Two jointed shafts spin through the steering joint of a tractor that bends in the middle, 42° each way. Cover them on the right, on the rear side of the joint.

Datum: the upright steering axis, and the top of the link's lower plate. Your mount is a cross wall 261 behind the axis, with M8 threads 128 to the right, 24 and 268 up. The shafts run 118 and 238 up, and the upper one's joints reach 271. The rear joints sweep to 65 right of the middle, about 150 behind the axis; at full lock the upper one's fork leans out to 69 right at 137 behind, and to 74 at 119. The front joints, 150 ahead when straight, have a radius of 48 and swing with the steering.

The front half has its own guard wall outside yours, nowhere nearer the axis than 168. Going straight, it ends 73° from the rearward line. Steering rams pass overhead at 252, their brackets reaching 116 behind the axis, above 266 only 108; behind those there is room up to 298.

Mud and stones; 150 a year.

The guard must slide inside the front wall as the tractor bends, so it follows a circle about the steering axis. A press brake makes that from 3.04 mm mild steel as flats: corners at 154 radius, the outside never beyond 157. That leaves 11 mm to the front wall. Going straight, the rear joints pass inside with 12 mm. At full lock the upper one's fork would come within 2 mm of a bend at 27°, and a press brake doesn't hold that closely enough. So this bend is at 29°: the fork has nearly 6 mm, and the end of the front wall still 7.

It runs from 29° to 110° from the rearward line. Going straight, the walls overlap by 37°. At full lock a slot of 5° opens on one side, about 14 mm. I can't close it with a longer wall and keep a sound gap, as the front joint then swings to 120°.

From 29° a flat runs back to the cross wall, where a flange takes two M8 screws. Four bends in all.

The sheet starts 4 mm above the lower plate and ends at 248, under the rams. Past their brackets it rises to 295. If it rose only from 151 behind the axis, an opening of 35 by 50 mm between the brackets and the high part would let fingers in to the upper joint. So the high part runs on round the bend to 118 behind the axis, and from 270 up, over the brackets' lower plates, to 112. That leaves slots of 6 mm at the plates' round ends and 4 mm above them, too narrow for a finger to reach the joint.

The model, in CadQuery:

```python
"""Right link guard.

x runs to the left, y to the rear, z up; the origin is on the ground under the front axle.
The steering axis stands at y = 775, and the top of the link's lower plate is at z = 482.05.
"""

import math
import cadquery as cq

T3 = 3.04
T19 = 19.05
CLEAR = {3: 3.4, 4: 4.5, 5: 5.5, 6: 6.6, 8: 9, 10: 11, 12: 13.5, 16: 17.5, 20: 22}
WHEELBASE = 1550
PIVOT_Y = WHEELBASE / 2
LINK_LOW = 463
LINK_HIGH = 780
LINK_WEBS = (1036, 1130)
RAM_Z = 764
Z = cq.Vector(0, 0, 1)


def polar(r, degrees, about=(0, 0)):
    return about[0] + r * math.cos(math.radians(degrees)), about[1] + r * math.sin(math.radians(degrees))


def fold(path, t, r, z0, z1):
    """The sheet t thick that lies left of path, bent to the inside radius r, from z0 to z1."""
    points = [cq.Vector(*p) for p in path]
    left = [Z.cross(b - a).normalized() for a, b in zip(points, points[1:])]
    near, far, bends = [], [], []
    for p, a, b in zip(points, left[:1] + left, left + left[-1:]):
        turn, q = a.cross(b).z, p + (a + b) * (t / (1 + a.dot(b)))
        near.append((p.x, p.y))
        far.append((q.x, q.y))
        if abs(turn) > 1e-9:
            radii = (r + t, r) if turn > 0 else (r, r + t)
            bends += [(near[-1], radii[0]), (far[-1], radii[1])]
    sheet = cq.Workplane("XY", origin=(0, 0, z0)).polyline(near + far[::-1]).close().extrude(z1 - z0)
    for (x, y), radius in bends:
        corner = cq.selectors.NearestToPointSelector((x, y, (z0 + z1) / 2))
        sheet = sheet.edges(corner).fillet(radius)
    return sheet


LINK_GUARD_X = 128
LINK_GUARD_BOLTS = (506, 750)
DRUM_Z = (LINK_LOW + T19 + 4, RAM_Z - 34)
LINK_DRUM_R = 154
LINK_DRUM = (29, 55, 83, 110)  # degrees from the rearward line; the first bend clears the upper shaft's fork at full lock
# The high part, behind the rams' brackets: its end behind the steering axis, from z, to z. The upper step passes over the brackets' lower plates
STEP_Z = LINK_LOW + T19 + 270
HIGH_PART = [(118, DRUM_Z[1], STEP_Z), (112, STEP_Z, LINK_HIGH - 3)]


def handed(path, s):
    """A form of 3 mm sheet for the left side, or its mirror image."""
    return [(s * x, y) for x, y in path[::s]], T3, 4


LINK_GUARD = [(LINK_GUARD_X + 12, LINK_WEBS[0]), (LINK_GUARD_X - 20, LINK_WEBS[0]), *[polar(LINK_DRUM_R, 90 - a, (0, PIVOT_Y)) for a in LINK_DRUM]]
s = -1

knee, onward = cq.Vector(*LINK_GUARD[2]), cq.Vector(*LINK_GUARD[3])
guard = fold(*handed(LINK_GUARD, s), *DRUM_Z)
for behind, z0, z1 in HIGH_PART:
    end = knee + (onward - knee) * ((PIVOT_Y + behind - knee.y) / (onward.y - knee.y))
    guard = guard.union(fold(*handed([*LINK_GUARD[:3], (end.x, end.y)], s), z0, z1))

bolts = (
    cq.Workplane("XZ", origin=(0, LINK_WEBS[0], 0))
    .pushPoints([(s * LINK_GUARD_X, z) for z in LINK_GUARD_BOLTS])
    .circle(CLEAR[8] / 2)
    .extrude(T3 + 1)
)

result = guard.cut(bolts)
```
